The battery tray of a drone slides in and out by hand on two guides, one on each side of a flat shelf. The same piece must serve both sides.

Datum: the shelf's upper face and the tray's centre line.

- Tray: 142 mm wide, 2 mm thick. Its underside runs 7.5 mm above the shelf. Its leading edge is bevelled 0.8 mm underneath, and its leading corners are chamfered 2.5 mm.
- The battery bay must stay clear for 135 mm of width.
- Posts stand on the shelf from 75.5 mm off the centre line.
- Three M3 x 8 screws come up through the 1.2 mm shelf, 71 mm off the centre line and 46 mm apart.
- Load: 90 N on the tray at 3 g.
- The user cannot see the far end. The tray should find its way in from the shelf's surface or from slightly too high.
- Dust and damp, no lubrication; 600 a year.

Dry sliding in dust suggests acetal. For 600 bars a year I mill it from stock; a mould would not pay.

The bar is 144 x 7 x 12 mm and fills the strip between bay and posts with 1 mm to spare. Its groove is 2.3 mm high and 3.8 mm deep, which gives the tray 0.3 mm of play upward and on each side. The tray rests on 3.5 mm of ledge over a straight length of 104 mm: 45 / (104 x 3.5) = 0.12 MPa.

Each mouth opens over 20 mm down to 0.25 mm above the shelf, a step that the tray's bevel climbs, and over 8 mm up to 0.25 mm below the bar's top, so a tray that comes in low or high is led into the groove. Both ends are alike, so turning the bar round makes the other side.

The screws reach 6.8 mm into the bar and end below the groove. Their tapped holes run on through the ledge and take 3% of its area; a 10 mm screw would stand 1.3 mm into the groove and foul the tray. Between them, pockets under the ledge save mass.

CAD program (CadQuery, mm):

```python
"""Tray guide. Alike at both ends, so that one piece serves both sides.

z = 0 is the shelf's upper face. x = 0 is the bar's own middle, 71 mm from the tray's centre line, which lies toward -x.
"""

from math import radians, tan
import cadquery as cq

M3, M25 = 3, 2.5
CORE = {M3: 2.5, M25: 2.05}
RUN_OUT = 1.5  # drilled below a blind thread
CARBIDE_TIP, JIG_TIP = 140, 118  # drill points on the machines and in the drill jig
HUB_TOP, WALL_H = 430, 43
TOP_T = 2
LOWER_T = 2
FLOOR_Z = HUB_TOP - TOP_T - WALL_H
BELLY_Z = FLOOR_Z - LOWER_T
WINDOW_ROUND = 2.1
BAY_W, BAY_H, HEAD_H = 135, 95, 3  # the bay's clear width and height, and the screw heads above it
TRAY_Z = BELLY_Z - HEAD_H - BAY_H
TRAY_T = 2
TRAY_W = 142
UPRIGHT_L = 107.5
SHELF_Z = BELLY_Z - UPRIGHT_L
GUIDE_L, GUIDE_W, GUIDE_H, GUIDE_PLAY = 144, 7, 12, 0.3
GUIDE_PITCH, GUIDE_THREAD, GUIDE_ARCH = 46, 8.7, (36, 5.5, 5.5)  # screws, and the relief between them
MOUTH_RAMP, MOUTH_FLARE, MOUTH_LAND = 20, 8, 0.25  # the groove opens downward and upward, and leaves the land at the bar's underside and top
GROOVE_Z = TRAY_Z - TRAY_T - SHELF_Z


def tapped(d, depth, tip=CARBIDE_TIP):
    """The room of a blind thread that goes down from z = 0, with its pilot hole."""
    r, end = CORE[d] / 2, -depth - RUN_OUT
    return (
        cq.Workplane("XZ")
        .polyline([(0, 0), (0, end - r / tan(radians(tip / 2))), (r, end), (r, -depth), (d / 2, -depth), (d / 2, 0)])
        .close()
        .revolve(360, (0, 0, 0), (0, 1, 0))
    )


GROOVE_DEPTH = (TRAY_W - BAY_W) / 2 + GUIDE_PLAY

end, roof = GUIDE_L / 2, GROOVE_Z + TRAY_T + GUIDE_PLAY
inner = cq.Workplane("YZ", origin=(-GUIDE_W / 2, 0, 0))
groove = [(end - MOUTH_RAMP, GROOVE_Z), (end, MOUTH_LAND), (end, GUIDE_H - MOUTH_LAND), (end - MOUTH_FLARE, roof)]
slot = inner.polyline(groove + [(-y, z) for y, z in groove[::-1]]).close().extrude(GROOVE_DEPTH)
arches = (
    inner.pushPoints([(-GUIDE_PITCH / 2, 0), (GUIDE_PITCH / 2, 0)])
    .rect(GUIDE_ARCH[0], 2 * GUIDE_ARCH[1])
    .extrude(GUIDE_ARCH[2])
    .edges("|X")
    .fillet(WINDOW_ROUND)
)
guide = cq.Workplane("XY").box(GUIDE_W, GUIDE_L, GUIDE_H, centered=(True, True, False)).cut(slot).cut(arches)

thread = tapped(M3, GUIDE_THREAD, JIG_TIP).rotate((0, 0, 0), (1, 0, 0), 180)
for n in (-1, 0, 1):
    guide = guide.cut(thread.translate((0, n * GUIDE_PITCH, 0)))

result = guide
```
